Four splayed legs carry a drone of 40 kg, and its payload tank hangs between them. Each leans 20.7 degrees from vertical. Distances run up the leg from the skid's axis: a 20.4 mm bore in the skid fitting starts at 13 mm, with an M4 cross bolt at 27; a clamp for the tank grips a 20 mm diameter around 552 mm, where a 4 mm spring pin crosses; a 20.1 mm socket in the body runs from 685 to 713 mm, with an M4 cross bolt at 699. All cross holes run fore and aft.

A landing at three times the weight may fall on one skid, so on two legs, with 589 N upward on each. The yearly number is 240.

Bending at the socket's mouth sizes this leg. The skid lies 685 x sin 20.7° = 242 mm outside it, so 589 N makes 143 N m. A 20 mm tube with a 2 mm wall has 464 mm³ of section modulus, which gives 307 MPa. 6061-T6 would yield at about 240; 7075-T6 holds to around 500, so I use that and keep the light wall.

The leg is sawn 700 mm long, from the bottom of the skid fitting to the bottom of the socket, and drilled in a jig. From its lower end the two 4.2 mm bolt holes are at 14 and 686 mm, and the 4 mm hole for the spring pin is at 539 mm. They run fore and aft while the leg bends sideways, so they cut the tube near its neutral axis and cost little strength. The tube is anodised against dew and soil.

The model, in FreeCAD:

```python
"""Leg; z runs up it from its lower end, which lies 13 mm up the leg from the skid's axis."""

import FreeCAD as App
import Part
from FreeCAD import Vector

LEG_D, LEG_WALL, LEG_FROM, LEG_TO = 20, 2, 13, 713
TEE_BOLT = 27
SOCKET_DEPTH = 28
SOCKET_BOLT = 14
SOCKET_FROM = LEG_TO - SOCKET_DEPTH
HANGER_AT = 552
HANGER_PIN = (4, 26)  # ISO 8752
Y = Vector(0, 1, 0)


def tube(outside, bore, length):
    return Part.makeCylinder(outside / 2, length).cut(Part.makeCylinder(bore / 2, length))


def cross_hole(diameter, z):
    """A cutter along y, right through the leg at height z."""
    return Part.makeCylinder(diameter / 2, 2 * LEG_D, Vector(0, -LEG_D, z), Y)


LEG_HOLES = (TEE_BOLT - LEG_FROM, SOCKET_FROM + SOCKET_BOLT - LEG_FROM)

leg = tube(LEG_D, LEG_D - 2 * LEG_WALL, LEG_TO - LEG_FROM)
for z in LEG_HOLES:
    leg = leg.cut(cross_hole(4.2, z))
leg = leg.cut(cross_hole(HANGER_PIN[0], HANGER_AT - LEG_FROM))

result = leg
Part.show(result)
```
